This body of a motorized camera head turns on a tripod, covers the drives and bears the tilting platform. Heights are from the tripod's face, plan positions from the pan axis: the pan tray takes three tapping screws at height 55, radius 36.3 mm, at 70°, 190° and 310°; the tilt drive three at height 68, at (±32.5, 16) and (−20, 2); two 6 mm tilt pins lie along y at height 100, between thrust faces at y = ±34.9 and ±42; a 1.5 mm sector at y = 28.5 to 30 swings through the roof and must stop at 26.7° from plumb toward +x and 45.2° toward −x; four AA cells stand at x = 58.1 behind a 58 × 54.5 mm door in the +x end, a 62 × 42 mm control panel fills the −x end, and lids close both from below, the battery lid with a wall of sprung contacts at x = 50.4. Leads run from each end into the drum. It also takes two snap-on pin covers, a 14 × 7 mm window and an 11.6 × 17.6 mm jack, and bears 50 N sideways at the pins; 3,000 a year, indoors.

So many faces, bosses and openings in one light piece call for a moulding, and ABS suits an indoor shell with snaps and tapping screws.

Both drives and both lids go in from below, so the shell is a drum 88 mm across with a box at each end, all open downward with 0.6° of draft. Slides on four sides form the side openings. Walls are 2.5 mm in the drum and 2 mm in the boxes. Where the drum's wall closes off a box, draft on both its faces thickens it from 2.5 mm at the bottom to 3.7 mm under the roof.

Two ears rise from the drum to carry the pins. A 50 N push can reach an ear at the top of the platform's 12 mm thrust flange, 26.5 mm above the roof. That puts 1,325 N mm on the ear's 30 × 3.4 mm root: about 23 MPa, before its two ribs are counted. They halve the stress on the ear's inner face, but their own tips still see about 24 MPa, against some 40 MPa at which ABS yields. Each ear has a boss that makes the bearing about 7 mm long. Both are cored at 5.5 mm and reamed to 6 mm in one jig, which lines them up.

The sector's slot ends at the required angles, so the roof is also the tilt stop. A 2 mm pad thickens the end nearer the axis.

The model, in CadQuery:

```python
"""Housing."""

from math import cos, radians, sin, tan
import cadquery as cq

TILT_Z = 100  # height of the tilt axis; the pan axis is Z
TILT_POSE = 7
TILT_RANGE = 15
DRAFT = 0.6  # on most moulded walls
SLOPE = tan(radians(DRAFT))
DRUM_R, DRUM_WALL = 44, 2.5
DRUM_Z0, DRUM_Z1, DRUM_CHAMFER = 5, 79.5, 4
CEILING = DRUM_Z1 - DRUM_WALL
PANEL_END, BATTERY_END = -77.5, 67.5
BOX_Y, BOX_TOP_Y, BOX_WALL = 35, 27.5, 2
BOX_Z0, BOX_SHOULDER, BOX_Z1 = 12, 59.5, 75.5
END_LEAN, BLEND = 1.5, 0.5
BOX_FILLET = 1.2
DRUM_R0 = DRUM_R + (BOX_Z1 - BOX_Z0) * SLOPE
LID_T = 2
LID_TOP = BOX_Z0 + LID_T
LID_SCREW_Y = 30
PANEL_LID_SCREW_X = (-65, -45)
TRAY_LID_SCREW_X = (44, 52.7)
OPENING_Y, OPENING_Z0, OPENING_Z1 = 31, 15.3, 57
DOOR_Y, DOOR_Z1 = 29.1, 66.6
DOOR_LUG_T = 2
JACK_X, JACK_Z, JACK_W, JACK_H, JACK_BORE_Z = 45.9, 28, 11.6, 17.6, 30
WINDOW_W, WINDOW_H, WINDOW_Z = 14, 7, 12
WIRE_WAY_X, WIRE_WAY_Y, WIRE_WAY_Z, WIRE_WAY_W, WIRE_WAY_H = 46, -17, 52.5, 10, 8.4
OPENINGS_Y = 48  # where the side openings end, outside the drum
TOP_HOLE, TOP_HOLE_D = (-26, 17), 2.5
UPRIGHT_X = 17
UPRIGHT_Y0 = 35
UPRIGHT_Z1 = 108
UPRIGHT_CORNER = (5.5, 8)
COVER_WALL, EAR_T = 1.8, 3
EAR_BOSS_D, EAR_BOSS_Y = 11.6, 42
PEG_D, PEG_X, PEG_Z = 3, 8, (65, 92)
EAR_X = UPRIGHT_X - COVER_WALL - 0.2
RIB_X, RIB_Y, EAR_LIP, EAR_LIP_Y = EAR_X - 2.2, UPRIGHT_Y0 + 6, 0.7, 39.9
PILOT_22 = 1.75
PILOT_29 = 2.3
SHEET_T = 1.5
LEAD_IN = 0.3
TRAY_PILLAR_Z = 55
TRAY_SCREW_R, TRAY_SCREW_ANGLES = 36.3, (70, 190, 310)
SECTOR_TEETH = 86
SECTOR_SPAN = (-3, 6)
CROSS_ANGLE = 10
SECTOR_EDGES = [(k + s * 0.5) * 360 / SECTOR_TEETH for k, s in zip(SECTOR_SPAN, (-1, 1))]
TILT_ENDS = (-TILT_RANGE - TILT_POSE, TILT_RANGE - TILT_POSE)
SLOT_ENDS = [CROSS_ANGLE + end + edge for end, edge in zip(TILT_ENDS, SECTOR_EDGES)]  # from the plumb line: the sector's edges stop here
SLOT_PAD, SLOT_SIDE = 2, 0.6
PLATE_Y, PLATE_T = 10, 2  # the tilt drive's plate: y of its +y face, and its thickness
TAB_Z = 68
TAB_REACH = 6
TABS = ((-32.5, 1), (32.5, 1), (-20, -1))  # x, and the side that each is bent to
CHEEK_Y = 30
PIVOT_D = 6
CELL_PITCH = 14.5
BACK_X = 50.4
BACK_Y = 20.5
CELL_YS = [(k - 1.5) * CELL_PITCH for k in range(4)]
ROOF_RIB_T, ROOF_RIB_Z, FINGER_STOP_Z = 1.4, 62, 69.6


def polar(r, angle):
    return r * cos(radians(angle)), r * sin(radians(angle))


def outline(points, plane="XY", origin=(0, 0, 0)):
    return cq.Workplane(plane, origin=origin).polyline(points).close()


def mirrored(half):
    """A whole outline from its +x half."""
    return [*half, *[(-x, y) for x, y in reversed(half)]]


def spin(points):
    """Revolves (radius, z) points about Z."""
    return outline(points, "XZ").revolve(360, (0, 0), (0, 1))


def block(x0, x1, y0, y1, z0, z1):
    return cq.Workplane("XY").box(x1 - x0, y1 - y0, z1 - z0, centered=False).translate((x0, y0, z0))


def post(at, way, d, length, draft=DRAFT):
    """A round boss or hole that starts at a point with diameter d and narrows along its way."""
    at, way = cq.Vector(*at), cq.Vector(*way)
    if draft:
        tip = d / 2 - length * tan(radians(draft))
        return cq.Workplane(obj=cq.Solid.makeCone(d / 2, tip, length, at, way))
    return cq.Workplane(obj=cq.Solid.makeCylinder(d / 2, length, at, way))


def pilot(at, way, d, depth):
    """A cored hole for a tapping screw."""
    return post(at, way, d + 0.05, depth)


def countersink(at, way, d, hole):
    return post(at, way, d, (d - hole) / 2, 45)


def lead_in(at, way, d):
    return countersink(at, way, d + 2 * LEAD_IN, d - 0.1)


TAB_SPOTS = [(x, PLATE_Y - PLATE_T / 2 + hand * (PLATE_T / 2 + TAB_REACH)) for x, hand in TABS]
TRAY_SPOTS = [polar(TRAY_SCREW_R, a) for a in TRAY_SCREW_ANGLES]
PANEL_LID_SPOTS = [(x, s * LID_SCREW_Y) for x in PANEL_LID_SCREW_X for s in (-1, 1)]
BATTERY_LID_SPOTS = [(TRAY_LID_SCREW_X[0], LID_SCREW_Y), *[(TRAY_LID_SCREW_X[1], s * LID_SCREW_Y) for s in (-1, 1)]]


def drum_body():
    return spin([(0, DRUM_Z0), (DRUM_R0 - (BOX_Z0 - DRUM_Z0) * SLOPE, DRUM_Z0), (DRUM_R0, BOX_Z0), (DRUM_R, BOX_Z1),
                 (DRUM_R - DRUM_CHAMFER, DRUM_Z1), (0, DRUM_Z1)])


def drum_inside(z):
    return DRUM_R - DRUM_WALL + (BOX_Z1 - 1 - z) * SLOPE


def box_rooms():
    knee, top = BOX_SHOULDER - 0.5, BOX_Z1 - BOX_WALL
    lean = (knee - BOX_Z0) * SLOPE
    x0, x1, y = PANEL_END + BOX_WALL, BATTERY_END - BOX_WALL, BOX_Y - BOX_WALL
    lengthwise = outline([(x0, BOX_Z0), (x1, BOX_Z0), (x1 - (top - BOX_Z0) * SLOPE, top), (x0 + END_LEAN, top), (x0 + lean, knee)], "XZ").extrude(50, both=True)
    return (
        outline(mirrored([(y, BOX_Z0), (y - lean, knee), (BOX_TOP_Y - 1.3, top)]), "YZ")
        .extrude(100, both=True)
        .intersect(lengthwise)
        .cut(post((0, 0, BOX_Z0), (0, 0, 1), 2 * DRUM_R0, BOX_Z1, -0.52))
        .edges()
        .filter(lambda edge: edge.Center().z > BOX_Z0 + 1)
        .fillet(BOX_FILLET)
    )


def upright_outline(inset, z0):
    x, top, (dx, dz) = UPRIGHT_X - inset, UPRIGHT_Z1 - inset, UPRIGHT_CORNER
    return mirrored([(x, z0), (x, UPRIGHT_Z1 - dz - 0.3 * inset), (UPRIGHT_X - dx - 0.5 * inset, top)])


def upright_ear():
    """The wall whose boss is a tilt bearing, with two ribs; the cover snaps behind their lips."""
    foot, inset = BOX_Z1 - 0.5, UPRIGHT_X - EAR_X
    height = UPRIGHT_Z1 - inset - foot
    y0, y1, lip = UPRIGHT_Y0 - 0.25, UPRIGHT_Y0 + EAR_T + (TILT_Z - foot) * SLOPE, RIB_X - EAR_LIP
    ear = (
        outline(mirrored([(EAR_X, y0), (EAR_X, RIB_Y), (lip, RIB_Y), (lip, EAR_LIP_Y), (RIB_X, EAR_LIP_Y), (RIB_X, y1)]), "XY", (0, 0, foot))
        .extrude(height, taper=DRAFT)
        .intersect(outline(upright_outline(inset, foot - 1), "XZ").extrude(50, both=True))
        .union(post((0, EAR_BOSS_Y, TILT_Z), (0, -1, 0), EAR_BOSS_D - 0.1, EAR_BOSS_Y - UPRIGHT_Y0 - 1, -DRAFT))
    )
    # lead-in for the platform
    top = foot + height
    return ear.cut(outline([(y0, top), (y0, top - 1.8), (y0 + 1.1, top)], "YZ").extrude(UPRIGHT_X, both=True))


def slot_corner(angle, z):
    return (z - TILT_Z) * tan(radians(angle)), z


def housing_blank():
    """As moulded."""
    shoulder_y = BOX_Y - (BOX_SHOULDER - BOX_Z0) * SLOPE
    # the two boxes and the drum
    lengthwise = outline([(PANEL_END, BOX_Z0), (BATTERY_END, BOX_Z0), (BATTERY_END, BOX_Z1), (PANEL_END + END_LEAN, BOX_Z1), (PANEL_END, BOX_SHOULDER)], "XZ").extrude(50, both=True)
    ear = upright_ear()
    body = (
        outline(mirrored([(BOX_Y, BOX_Z0), (shoulder_y, BOX_SHOULDER), (BOX_TOP_Y, BOX_Z1)]), "YZ")
        .extrude(100, both=True)
        .intersect(lengthwise)
        .edges()
        .filter(lambda edge: edge.Center().z > BOX_Z0 + 1)
        .fillet(BLEND)
        .union(drum_body())
        .union(ear)
        .union(ear.rotate((0, 0, 0), (0, 0, 1), 180))
        .cut(spin([(0, 0), (drum_inside(0), 0), (drum_inside(BOX_Z1 - 1), BOX_Z1 - 1), (DRUM_R - DRUM_CHAMFER - 1, CEILING), (0, CEILING)]))
        .cut(box_rooms())
    )
    # bosses for the pan tray and the tilt plate
    top = CEILING - 1.5
    rib = outline([(-0.7, TRAY_PILLAR_Z + 1), (0.7, TRAY_PILLAR_Z + 1), (0.92, top), (-0.92, top)], "YZ", (TRAY_SCREW_R + 2, 0, 0)).extrude(4)
    for (x, y), angle in zip(TRAY_SPOTS, TRAY_SCREW_ANGLES):
        body = (
            body.union(post((x, y, TRAY_PILLAR_Z), (0, 0, 1), 5.8, CEILING + 0.3 - TRAY_PILLAR_Z, -DRAFT))
            .union(rib.rotate((0, 0, 0), (0, 0, 1), angle))
            .cut(pilot((x, y, TRAY_PILLAR_Z), (0, 0, 1), PILOT_29, 20))
        )
    for x, y in TAB_SPOTS:
        body = (
            body.union(post((x, y, TAB_Z), (0, 0, 1), 5.8, CEILING + 0.3 - TAB_Z, -DRAFT))
            .cut(pilot((x, y, TAB_Z), (0, 0, 1), PILOT_29, CEILING - TAB_Z))
        )
    # a pad under the tilt stop that lies nearer the axis
    near_x = slot_corner(SLOT_ENDS[0], CEILING)[0]
    body = body.union(block(near_x, near_x + 4, CHEEK_Y - SHEET_T - SLOT_SIDE, CHEEK_Y + SLOT_SIDE, CEILING - SLOT_PAD, CEILING))
    # bosses for the lids; the outer pair also backs the panel's two edges against a plug's push
    within = outline(mirrored([(BOX_Y - 1, BOX_Z0), (shoulder_y - 1, BOX_SHOULDER), (BOX_TOP_Y - 0.7, BOX_Z1 - 1)]), "YZ").extrude(100, both=True)
    for x, y in PANEL_LID_SPOTS + BATTERY_LID_SPOTS:
        web = outline([(x - 1.8, LID_TOP), (x + 1.8, LID_TOP), (x + 2.35, BOX_Z1), (x - 2.35, BOX_Z1)], "XZ", (0, y, 0)).extrude(-5 * y / LID_SCREW_Y)
        boss = post((x, y, LID_TOP), (0, 0, 1), 4.4, BOX_Z1 - LID_TOP, -0.5).union(web).intersect(within)
        body = body.union(boss).cut(pilot((x, y, LID_TOP), (0, 0, 1), PILOT_22, 9))
    # ribs under the battery box's roof back its lid's contact wall and the two outer sprung contacts, and stop the tips of all four
    roof, end = BOX_Z1 - BOX_WALL + 0.3, BATTERY_END - BOX_WALL
    wide = ROOF_RIB_T / 2 + (roof - ROOF_RIB_Z) * SLOPE
    for y in CELL_YS:
        start, back = (DRUM_R ** 2 - y * y) ** 0.5 - 1, BACK_X - (0.15 if abs(y) > BACK_Y else 2.5)
        section = outline([(y - ROOF_RIB_T / 2, ROOF_RIB_Z), (y + ROOF_RIB_T / 2, ROOF_RIB_Z), (y + wide, roof), (y - wide, roof)], "YZ").extrude(end)
        roof_rib = (
            outline([(start, ROOF_RIB_Z), (back - 1, ROOF_RIB_Z), (back, ROOF_RIB_Z + 2), (back + 0.06, FINGER_STOP_Z), (end, FINGER_STOP_Z), (end, roof), (start, roof)], "XZ", (0, y, 0))
            .extrude(2, both=True)
            .intersect(section)
        )
        body = body.union(roof_rib)
    # a cross rib backs the door's tongues
    wide = ROOF_RIB_T / 2 + (roof - FINGER_STOP_Z) * SLOPE
    cross_rib = (
        outline([(-ROOF_RIB_T / 2, FINGER_STOP_Z), (ROOF_RIB_T / 2, FINGER_STOP_Z), (wide, roof), (-wide, roof)], "XZ", (end - DOOR_LUG_T - 0.25 - ROOF_RIB_T / 2, 0, 0))
        .extrude(CELL_YS[-1], both=True)
    )
    body = body.union(cross_rib)
    for opening in housing_openings().values():
        body = body.cut(opening)
    return body


def housing_openings():
    """Windows and holes, by the side that they open on. The roof's slot widens downward, so the core forms it."""
    found = {}

    def wire_way(x, length):
        return cq.Workplane("YZ", origin=(x, WIRE_WAY_Y, WIRE_WAY_Z)).rect(WIRE_WAY_W, WIRE_WAY_H).extrude(length, taper=1)

    found["-X"] = block(PANEL_END - 1, PANEL_END + 3, -OPENING_Y, OPENING_Y, OPENING_Z0, OPENING_Z1).union(wire_way(-WIRE_WAY_X, 11.5))
    found["+X"] = block(BATTERY_END - 3, BATTERY_END + 1, -DOOR_Y, DOOR_Y, BOX_Z0, DOOR_Z1).union(wire_way(WIRE_WAY_X, -11.5))
    for name, s in (("-Y", -1), ("+Y", 1)):
        holes = post((0, s * (UPRIGHT_Y0 - 1), TILT_Z), (0, s, 0), PIVOT_D - 0.5, 14, 0)
        for x in (-PEG_X, PEG_X):
            holes = (
                holes.union(post((x, s * (UPRIGHT_Y0 - 1), PEG_Z[1]), (0, s, 0), PEG_D, 14, 0))
                .union(post((x, s * 39.5, PEG_Z[0]), (0, s, 0), PEG_D, 8.5, 0))
            )
        if s > 0:
            window = cq.Workplane("XZ", origin=(0, OPENINGS_Y, WINDOW_Z)).rect(WINDOW_W, WINDOW_H).extrude(6.7).edges("|Y").fillet(1)
            holes = holes.union(window)
        else:
            holes = (
                holes.union(block(JACK_X - JACK_W / 2, JACK_X + JACK_W / 2, -OPENINGS_Y, -BOX_Y + 1.2, JACK_Z - JACK_H / 2, JACK_Z + JACK_H / 2))
                .union(block(JACK_X - 4.4, JACK_X + 4.4, -BOX_Y, -BOX_Y + 3, JACK_BORE_Z - 6, JACK_BORE_Z + 6))
            )
        found[name] = holes
    ends = [slot_corner(SLOT_ENDS[k], z) for k, z in ((0, DRUM_Z1), (0, CEILING - SLOT_PAD), (1, CEILING - SLOT_PAD), (1, DRUM_Z1))]
    slot = outline(ends, "XZ", (0, CHEEK_Y + SLOT_SIDE, 0)).extrude(SHEET_T + 2 * SLOT_SIDE)  # the sector's slot
    found["+Z"] = post((*TOP_HOLE, CEILING), (0, 0, 1), TOP_HOLE_D, DRUM_WALL, 0).union(slot)
    return found


result = housing_blank()
# the tilt bearings, reamed in one jig
for s in (-1, 1):
    at, way = (0, s * EAR_BOSS_Y, TILT_Z), (0, -s, 0)
    result = result.cut(post(at, way, PIVOT_D, EAR_BOSS_Y - UPRIGHT_Y0 + 1, 0)).cut(lead_in(at, way, PIVOT_D))
```
